A linear motor's core is a stack of thin steel sheets, 47 mm wide, that hangs from a carriage plate. This bar gives the stack its threads.
- It slides sideways into a T-slot in the stack's back. The slot's neck is 10.2 wide and 4.2 deep; below it a chamber 14.6 wide and 4.3 high opens out. It must end up fixed to every sheet without play, and conduct to it for the earth.
- Two M5 screws come through the plate, 18 either side of the stack's middle, each tightened to 4 kN.
- The plate lies 1.8 above the stack. Resin is cast into that space later; it must not get into the threads or be squeezed by the screws.
- Loads per bar: 500 N of pull and 200 N along the slot's width.
- Needed: 6,000 a year.

Sheets can't hold a thread that runs between them, so a solid bar has to. Mild steel welds to the stack and machines easily: I saw flat bar, mill it to a T and tap it in one holding.

The foot is 14 x 4 and the neck 10 wide, with 0.3 and 0.1 of play a side. The foot bears on 1.9 mm of lip each side: 500 N / (2 x 1.9 x 47) = 2.8 N/mm². Chamfers at the neck's ends and rounded lower edges help it slide in.

Round each thread a boss 9 across rises 1.8 to the plate, so the screw clamps steel and no resin. At its mouth 39 mm² is left, and 4 kN puts about 100 N/mm² there.

The holes are blind, so resin can't enter from below. With 6.5 of thread and 8 of drilling, 1.2 of floor remains under the drill's point in the bar's 10 mm height.

The part in CadQuery (millimetres):

```python
"""Thread bar."""

import math
import cadquery as cq

TAP_DRILL = {3: 2.5, 4: 3.3, 5: 4.2}
DRILL_POINT = 140
LEAD_IN = 0.3  # chamfer at the mouths of holes
LAND_SKIN = 1.8
MOUNT_M = 5  # ISO metric thread for the carriage plate's screws
MOUNT_ROWS = 36
SEAT_D = 9  # round each thread a steel boss rises to the carriage plate, so that the screws clamp no resin
MOUNT_THREAD, MOUNT_DRILL = 6.5, 8  # blind, so that no resin gets in
CORE_W = 47  # the stack is bonded to this width within 0.3, with a sheet more or less if the coil of steel asks for it
BAR_W, BAR_H, BAR_NECK, BAR_FOOT, BAR_R, BAR_LEAD_IN = 14, 8.2, 10, 4, 0.5, 0.5


def slope(degrees):
    return math.tan(math.radians(degrees))


def tapped_hole(m, thread, drill):
    """A blind tapped hole down from z = 0, with its lead-in and the drill's point."""
    r, core = m / 2, TAP_DRILL[m] / 2
    return (
        cq.Workplane("XZ")
        .polyline([(0, 0), (0, -drill - core / slope(DRILL_POINT / 2)), (core, -drill), (core, -thread), (r, -thread), (r, -LEAD_IN), (r + LEAD_IN, 0)])
        .close()
        .revolve(360, (0, 0, 0), (0, 1, 0))
    )


hole, seats = tapped_hole(MOUNT_M, MOUNT_THREAD, MOUNT_DRILL), [(side * MOUNT_ROWS / 2, 0) for side in (-1, 1)]
foot = (
    cq.Workplane("XY")
    .box(CORE_W, BAR_W, BAR_FOOT, centered=(True, True, False))
    .edges("|X and <Z")
    .fillet(BAR_R)
)
neck = (
    cq.Workplane("XY", origin=(0, 0, BAR_FOOT))
    .box(CORE_W, BAR_NECK, BAR_H - BAR_FOOT, centered=(True, True, False))
    .edges("|Z")
    .chamfer(BAR_LEAD_IN)
)
bosses = cq.Workplane("XY", origin=(0, 0, BAR_H)).pushPoints(seats).circle(SEAT_D / 2).extrude(LAND_SKIN)
bar = foot.union(neck).union(bosses)
for x, y in seats:
    bar = bar.cut(hole.translate((x, y, BAR_H + LAND_SKIN)))

result = bar
```
